Design the shaft of a flooded thruster motor that turns at 3,600 rpm in sea water. The datum is the front end of the bearing tube.

1. Two polymer bushes, bore 5.04 mm, sit in the tube's ends. Their flanges reach 1 mm ahead of the datum and 48 mm aft.
2. The rotor can, of 316 steel, has a 6.0 mm hole from 48.1 to 56 mm aft. The shaft must be fixed in it, entering from aft.
3. The propeller hub rests on the can's rear face. Its 8.4 mm cavity runs from 56 to 81 mm, and its end wall, with a 5.5 mm hole, to 84 mm. An M5 dome nut, 6 mm deep inside, holds it.
4. A 6 mm long collar with a central M3 set screw sits from 1.2 to 7.2 mm ahead.
5. Astern thrust of 40 N pulls the rotor aft. The can drives the propeller directly.

We need 240 a year.

The can is 316, so the shaft is too: the pair forms no galvanic couple in the sea. It is turned from bar, 97 mm long.

It enters from aft, so its diameters grow in that direction. The 4.96 mm journal leaves 0.08 mm in the bushes. A 6.03 mm seat presses into the can with 0.03 mm of interference, after a 1 mm taper that leads it in. An 8 mm tail then stops against the can's rear face and sets the depth.

At the front, a groove 3.5 mm wide and 4.4 mm across takes the collar's set screw. The screw stands against the groove's side, and 40 N can't pull the shaft through the collar. The stress in the groove is only 40 / 15.2 = 2.6 MPa.

The tail stops 0.6 mm short of the hub's end wall, so the nut clamps the hub against the can; the press fit holds that force. A relief separates the tail from the 7 mm long M5 thread.

The part in build123d (millimetres):

```python
"""Rotor shaft."""

from build123d import *

SIDES = (1, -1)
TUBE_END = -47
BUSH_FLANGE_T = 1
CAN_END = -56
CAN_FLOOR = TUBE_END - BUSH_FLANGE_T - 0.1
SHAFT_D, SHAFT_SEAT_D, SHAFT_TOP, SHAFT_END = 4.96, 6, 8, -89
SHAFT_PRESS, SHAFT_TAIL_D, SHAFT_THREAD, SHAFT_RELIEF = 0.015, 8, 7, 1.6
COLLAR_Z, COLLAR_L = BUSH_FLANGE_T + 0.2, 6
NECK_D, NECK_Z = 4.4, [COLLAR_Z + COLLAR_L / 2 + s * 1.75 for s in SIDES]  # the collar's screw stands in this groove, so that reverse thrust can't pull the shaft out


def outline(points, plane=Plane.XY):
    """A sketch through corners (u, v) or (u, v, radius)."""
    with BuildSketch() as sketch:
        Polygon(*(p[:2] for p in points), align=None)
        for u, v, radius in (p for p in points if len(p) == 3):
            fillet(sketch.vertices().sort_by_distance((u, v, 0))[0], radius)
    return plane * sketch.sketch


def half_section(points):
    """The sketch of a turned piece, through (radius, z) corners."""
    return outline(points, Plane.XZ)


r, seat = SHAFT_D / 2, SHAFT_SEAT_D / 2 + SHAFT_PRESS
tail, relief = SHAFT_TAIL_D / 2, SHAFT_END + SHAFT_THREAD
with BuildPart() as shaft:
    revolve(half_section([(0, SHAFT_TOP), (r - 0.4, SHAFT_TOP), (r, SHAFT_TOP - 0.4), (r, NECK_Z[0]), (NECK_D / 2, NECK_Z[0]), (NECK_D / 2, NECK_Z[1]), (r, NECK_Z[1]),
                          (r, CAN_FLOOR), (seat, CAN_FLOOR - 1), (seat, CAN_END), (tail, CAN_END), (tail, relief + SHAFT_RELIEF),
                          (1.9, relief + SHAFT_RELIEF), (1.9, relief), (2.5, relief), (2.5, SHAFT_END + 0.5), (2, SHAFT_END), (0, SHAFT_END)]), Axis.Z)

result = shaft.part
```
